Dry electronics in an underwater vehicle sit in aluminium tubes that must stay tight at 200 m (2.0 MPa). This cap closes a tube's end and passes all cables. 36 a year.

- Tube: outside 240 mm; sealing bore 224, 28 deep, with a 3 mm lead-in; eight M4 threads in its end, on radius 116.
- Connectors: six with 1/2-20 stems (19 mm hexagon) and one 3/4-16 (25 mm hexagon), each with a right-angle plug that leaves sideways.
- A further 1/2-20 port for vacuum tests.
- A zinc anode, 40 mm across, with an M6 screw.
- Inside: four M4 spacers at ±62, ±62 mm from the centre carry the electronics, which come out with the cap.
- The cap is removed for service, when its seals may stick.
- Sea water outside.

Pressure settles the plate. Supported at radius 113, a 20 mm plate reaches about 80 MPa in the middle (1.24 × 2.0 × 113² / 20²), and roughly double at the edge of a central port. That is 160 MPa, against at least 240 at yield for 6061-T6. At 15 mm the port's edge would reach some 280.

The cap is turned from bar, spigot first. The spigot is 24 long and carries two grooves with a root radius of 109.2. In the 224 bore they squeeze a 3.53 mm cord by about 20%. It is hollow to radius 100, which saves weight and leaves room.

Six ports on radius 60 surround one in the middle. Neighbours are 60 mm apart, enough for a spanner and for plugs that leave sideways. One of the six is the 3/4-16. The vacuum port and the anode's blind hole lie further out, near radius 88.

Eight plain holes take the M4 screws; the sea does the real pressing. Two more holes, tapped M4, let screws jack the cap off. The spacers' threads are blind.

CAD program (CadQuery, mm):

```python
"""Port cap."""

import cadquery as cq

CLEAR = {3: 3.4, 4: 4.5, 5: 5.5, 6: 6.6, 8: 9, 10: 11, 12: 13.5}  # ISO 273 medium
EDGE = 0.5  # chamfer on the cap's outer rim
TUBE_R = 120
SEAL_R = 112
CAP_THICK, CAP_SPIGOT, CAP_HOLLOW, CAP_BOLT_R, CAP_GROOVES = 20, 24, 100, 116, (-8, -17)
CAP_GROOVE_ROOT = 109.2
CAP_GROOVE_WIDE = 4.7
PORT_R = 60
PORT_THREAD = 12.7
POWER_THREAD = 19.05
POWER_PORT = 1
CAP_ANODE_R = 88
VACUUM_AT = (76, -44)
POST_XY = 62


def groove(r, root, z, width):
    """The four points of a groove in a half section, toward rising z."""
    return (r, z - width / 2), (root, z - width / 2), (root, z + width / 2), (r, z + width / 2)


def top(cap):
    """A workplane on the cap's outer face, centred on its axis."""
    return cap.faces(">Z").workplane(origin=(0, 0, CAP_THICK))


def end_cap(ports):
    r = SEAL_R - 0.05
    cap = (
        cq.Workplane("XZ")
        .lineTo(CAP_HOLLOW - 2, 0)
        .tangentArcPoint((CAP_HOLLOW, -2), relative=False)
        .polyline(
            [
                (CAP_HOLLOW, 1 - CAP_SPIGOT),
                (CAP_HOLLOW + 1, -CAP_SPIGOT),
                (r - 1, -CAP_SPIGOT),
                (r, 1 - CAP_SPIGOT),
                *[p for z in CAP_GROOVES[::-1] for p in groove(r, CAP_GROOVE_ROOT, z, CAP_GROOVE_WIDE)],
                (r, 0),
                (TUBE_R, 0),
                (TUBE_R, CAP_THICK - EDGE),
                (TUBE_R - EDGE, CAP_THICK),
                (0, CAP_THICK),
            ],
            includeCurrent=True,
        )
        .close()
        .revolve(360, (0, 0, 0), (0, 1, 0))
    )
    cap = top(cap).polarArray(CAP_BOLT_R, 0, 360, 8).hole(CLEAR[4], CAP_THICK)
    cap = top(cap).polarArray(CAP_BOLT_R, 67.5, 360, 2).hole(4, CAP_THICK)  # screws in these jack the cap out
    if ports:
        cap = top(cap).polarArray(PORT_R, 0, 360, 6).hole(PORT_THREAD, CAP_THICK)
        cap = top(cap).pushPoints([(0, 0), VACUUM_AT]).hole(PORT_THREAD, CAP_THICK)
        cap = top(cap).polarArray(PORT_R, 60 * POWER_PORT, 360, 1).hole(POWER_THREAD, CAP_THICK)
        cap = top(cap).pushPoints([(0, CAP_ANODE_R)]).hole(6, 14)
        posts = cq.Workplane("XY").rarray(2 * POST_XY, 2 * POST_XY, 2, 2).circle(4 / 2).extrude(12)
        cap = cap.cut(posts)
    return cap


result = end_cap(True)
```
